A bar joins the tops of a serving robot's two uprights and carries everything in its head.

Datum: centre of the bar's top face; x across, y rearward, z up, in mm.
- Uprights: inner faces at x ±203; M5 bolts at y ±22, z −22 and −48, and a cover screw at y 0, z −35.
- Roof cap: rests on top, screwed from below at (±150, ±45).
- Posts under the bar: M5 at (±130, ±52).
- Computer under the bar: holes 120 x 80 apart.
- Face shell: two 4.2 mm screws at x ±106, y −82, z −20. Rear shell: two 8 mm pins opposite, at y 82.
- Cables pass to the roof near x ±100.
- Blow on the roof: 200 N down, arriving at (±40, ±20). Shove: 120 N along x.
- Keep it light, because the robot tips easily.
- 1,000 a year.

Weight at this height costs steadiness, so I choose 3 mm aluminium 5052, which also folds well. The bar weighs about 0.6 kg; the same in steel would be 1.7 kg. It is laser-cut, folded down on all four sides and left bare.

The front and rear flanges, 32 mm deep, take the face screws and the rear pins, and stiffen the middle. The end flanges, 59 mm deep, lie flat on the uprights. Between them the sheet narrows to 60 mm, the uprights' width, and that is the weak place. In an even beam with rigid ends the blow would make 9,760 N mm there: 108 MPa in the full strip and 133 MPa through the upper bolt holes, against a yield near 193 MPa. The stiffer middle lowers this, so the sum errs on the safe side.

The outline steps in where the long flanges end, so that the folds don't tear. Two 40 mm holes pass the cables. The cover screw gets an upright slot, 4.8 x 8 mm, to take up differences in height.

CAD program (build123d, mm):

```python
"""Crossbar. Here z = 0 is the floor under the robot; the brief's datum, the centre of the bar's top face, lies at z = 1224."""

from build123d import *

BASE_R = 250
COVER_HEAD_Z, COVER_HEAD_SLOT = 1189, (4.8, 8)  # one more screw draws each cover's top to its upright
CROSSBAR_T = 3
UPRIGHT = (20, 60, 3)
UPRIGHT_X = 203
UPRIGHT_BOLT_Y = 22
CROSSBAR_BOLT_ZS = (1176, 1202)
CROSSBAR_Z, CROSSBAR_Y, HEAD_SCREW_X, HEAD_SCREW_Z = 1224, 82, 106, 1204
HEAD_POSTS = [(x, y) for y in (-52, 52) for x in (130, -130)]
HEAD_PIN_HOLE = 8.4  # takes the rear shell's pin, and with that shell off a driver for the front one
CAP_SCREWS = [(x, y) for x in (-150, 150) for y in (-45, 45)]
HEAD_BOARD_HOLES = (120, 80)


def corners(size):
    return [(x * size[0] / 2, y * size[1] / 2) for x in (-1, 1) for y in (-1, 1)]


def inset(points, t):
    """An open polyline moved by t to its left."""
    ways = [Vector(b[0] - a[0], b[1] - a[1]).normalized() for a, b in zip(points, points[1:])]
    moved = []
    for point, before, after in zip(points, ways[:1] + ways, ways + ways[-1:]):
        way = (before + after) / (1 + before.dot(after))
        moved.append((point[0] - t * way.Y, point[1] + t * way.X))
    return moved


def folded(points, t):
    """The section of a sheet of thickness t that lies left of a polyline, with inside bends of radius t."""
    other = inset(points, t)
    with BuildSketch() as section:
        Polygon(*points, *other[::-1], align=None)
        for a, b, c, mate in zip(points, points[1:], points[2:], other[1:]):
            turns_left = (b[0] - a[0]) * (c[1] - b[1]) > (b[1] - a[1]) * (c[0] - b[0])
            for corner, r in ((b, 2 * t if turns_left else t), (mate, t if turns_left else 2 * t)):
                fillet(section.vertices().sort_by_distance(corner)[0], r)
    return section.face()


def bore(points, way, d, depth):
    """Plain holes that start at points and run along way."""
    return [Solid.make_cylinder(d / 2, depth, Plane(p, z_dir=way)) for p in points]


def through(points, d):
    """Upright holes through everything."""
    return bore([(x, y, -100) for x, y in points], (0, 0, 1), d, 1500)


CROSSBAR_BOLTS = [(y, z) for z in CROSSBAR_BOLT_ZS for y in (-UPRIGHT_BOLT_Y, UPRIGHT_BOLT_Y)]

under, flange_x, tab_y = CROSSBAR_Z - CROSSBAR_T, HEAD_SCREW_X + 16, UPRIGHT[1] / 2
with BuildPart() as bar:
    with BuildSketch(Plane.XY.offset(under)):
        half = [(flange_x, CROSSBAR_Y - 14), (160, CROSSBAR_Y - 20), (UPRIGHT_X - 16, tab_y)]
        half += [(x, -y) for x, y in half[::-1]]
        Polygon(*half[::-1], *((-x, y) for x, y in half), align=None)
    extrude(amount=CROSSBAR_T)
    for plane, out, low, reach in ((Plane.YZ, CROSSBAR_Y, HEAD_SCREW_Z - 12, flange_x), (Plane.XZ, UPRIGHT_X, CROSSBAR_BOLT_ZS[0] - 11, tab_y)):
        with BuildSketch(plane):
            add(folded([(out, low), (out, CROSSBAR_Z), (-out, CROSSBAR_Z), (-out, low)], CROSSBAR_T))
        extrude(amount=reach, both=True)
    add(bore([(-300, y, z) for y, z in CROSSBAR_BOLTS], (1, 0, 0), 5.5, 600), mode=Mode.SUBTRACT)
    with BuildSketch(Plane.YZ):
        with Locations((0, COVER_HEAD_Z)):
            SlotOverall(*COVER_HEAD_SLOT[::-1], rotation=90)
    extrude(amount=BASE_R, both=True, mode=Mode.SUBTRACT)
    for way, d in ((-1, 4.8), (1, HEAD_PIN_HOLE)):
        add(bore([(x, 0, HEAD_SCREW_Z) for x in (-HEAD_SCREW_X, HEAD_SCREW_X)], (0, way, 0), d, 100), mode=Mode.SUBTRACT)
    add(through(CAP_SCREWS, 4.8) + through(HEAD_POSTS, 5.5) + through(corners(HEAD_BOARD_HOLES), 4.2) + through([(-100, 0), (100, 0)], 40), mode=Mode.SUBTRACT)

result = bar.part
```
